A bonded glass aquarium needs a board under it, on which it is built, carried and slid onto its cabinet. Quantity: 1,000 a year.

Datum: the tank's centre in plan, and the cabinet's top surface.
- Glass bottom: 1,594 × 594 mm, with a soft layer between it and the board.
- Cabinet: supports the board from 279 mm in front of centre to the rear edge, and over the full length.
- Front wall: 12 mm glass, 27 kg, its outer face 297 mm in front, so it stands ahead of the support.
- Doors: close below this overhang, with their tops 2 mm under the datum.
- Trim band: surrounds tank and board, with its lower edge 5 mm above the datum. At the front, no board may show below it.
- Plumbing: a 48 mm washer passes at 590 mm left, 200 mm behind; a hose and leads at 715 mm left, 210 mm behind.

Water may drip on it.

The board has the glass's outline, 1,594 × 594 mm, so all four walls have wood beneath them. It is 12 mm plywood, routed, with a flat underside that slides onto the cabinet.

Along the front, an 18 mm wide strip of the underside is cut back by 6 mm. Its lower face is then 6 mm above the cabinet, 1 mm higher than the band's edge, so the band hides it. The doors gain room too: 8 mm instead of 2.

The remaining 6 mm carries the front wall's own weight with ease: 167 N/m at a 12 mm lever gives 2 N·m per metre, or 0.3 MPa.

Two 70 mm holes leave 11 mm round the washer and room for the hose. Dark grey paint covers faces and edges against damp, and turns the 5 mm that shows at the ends into a shadow line.

CAD program (CadQuery, mm):

```python
"""Tank base. Lies upside down. Hidden by the band at the front, it reaches over the doors and carries all four walls of the tank."""

import cadquery as cq

LENGTH = 1600
DEPTH = 600
BOARD = 18
THIN = 12
REBATE = 6
PUSH_GAP = 3
DOOR_Y = -DEPTH / 2 + BOARD
FRONT_Y = DOOR_Y + PUSH_GAP
WALL = 2
TAPE = 1
SHAFT_AT = (-715, 210)
DRAIN_AT = (-590, 200)
CUT_OUT = 70
TANK_L, TANK_D = LENGTH - 2 * (WALL + TAPE), DEPTH - 2 * (WALL + TAPE)
BASE_REBATE = (0, (FRONT_Y - TANK_D / 2) / 2, TANK_L, FRONT_Y + TANK_D / 2)

x, y, length, width = BASE_REBATE

base = (
    cq.Workplane("XY")
    .rect(TANK_L, TANK_D)
    .extrude(-THIN)
    .moveTo(x, y)
    .rect(length, width)
    .cutBlind(-REBATE)
    .pushPoints([(-x, y) for x, y in (SHAFT_AT, DRAIN_AT)])
    .hole(CUT_OUT)
)

result = base
```
